Paint and air hoses climb the outside of a painting robot's arm in a sleeved bundle 46 mm across. They need a place on the arm's side where they can be tied.

- The arm offers two flat bosses of 26 mm diameter, 180 mm apart, each tapped M6 and 9 mm deep. The arm's skin lies about 5 mm behind them.
- Ties must not slide along when the arm swings.
- Sites tie their hoses at different points, so offer more than one.
- Allow for a pull of 200 N, square to the arm, anywhere between the bosses.
- Overspray settles on it and is wiped off with solvent.
- The robot's atomizer charges the paint to a high voltage, and solvent vapour can ignite, so every metal part on the arm must be earthed. The arm itself is.
- One per robot, 400 robots a year.

A straight flat bar bridges the two bosses, and the space behind it lets ties pass round. It is laser-cut from 6 mm S235 and painted; there is nothing to bend or weld.

Painted all over, the bar would have no sure path to earth, and a spark from it could light the vapour. So a 14 mm circle round one screw hole on the outer face is masked before painting, and the screw's bare head, 10 mm across, sits wholly on steel and earths the bar to the arm. The ring left bare is touched up once the screw is tight.

The bar is 240 × 36 mm with 6 mm corner radii, so no pointed corner meets the sleeve. Left square from the laser, its outer edges and the rims of the holes for ties would chafe ties and sleeve as the arm swings, so they are rounded to 1 mm on both faces before painting. The screw holes are only deburred: rounded as much, they would leave the screws' heads a seat just 0.7 mm wide. Two 6.6 mm holes 180 mm apart take the M6 screws, with 30 mm of bar beyond each.

Three 10 mm holes, 50 mm apart, let ties go through the bar, where they can't slide. They give the site three points to choose from.

A 200 N pull at mid-span bends it with 200 × 180 ÷ 4 = 9,000 N mm. Across the middle hole the section modulus is 26 × 36 ÷ 6 = 156 mm³, less 4 for the rounded edges, so the stress is 9,000 ÷ 152 = 59 MPa, a quarter of the steel's yield.

The model, in CadQuery:

```python
"""Hose rail."""

import cadquery as cq

CLEAR = {3: 3.4, 4: 4.5, 5: 5.5, 6: 6.6, 8: 9, 10: 11, 12: 13.5, 16: 17.5, 20: 22}  # ISO 273
HOSE_RAIL = (240, 36, 6)
HOSE_RAIL_HOLES = [(x, 0) for x in (-90, 90)]


def make_hose_rail():
    """Its outer edges and the rims of the tie holes are rounded, to spare ties and sleeve; the screws keep their full seats."""
    return (
        cq.Workplane("XY")
        .box(*HOSE_RAIL, centered=(True, True, False))
        .edges("|Z")
        .fillet(6)
        .faces(">Z")
        .workplane()
        .pushPoints([(x, 0) for x in (-50, 0, 50)])
        .hole(10)
        .faces("|Z")
        .edges()
        .fillet(1)
        .faces(">Z")
        .workplane()
        .pushPoints(HOSE_RAIL_HOLES)
        .hole(CLEAR[6])
    )


# A 14 mm circle round one screw hole is masked from paint on the outer face: there the screw's head earths the bar
result = make_hose_rail()
```
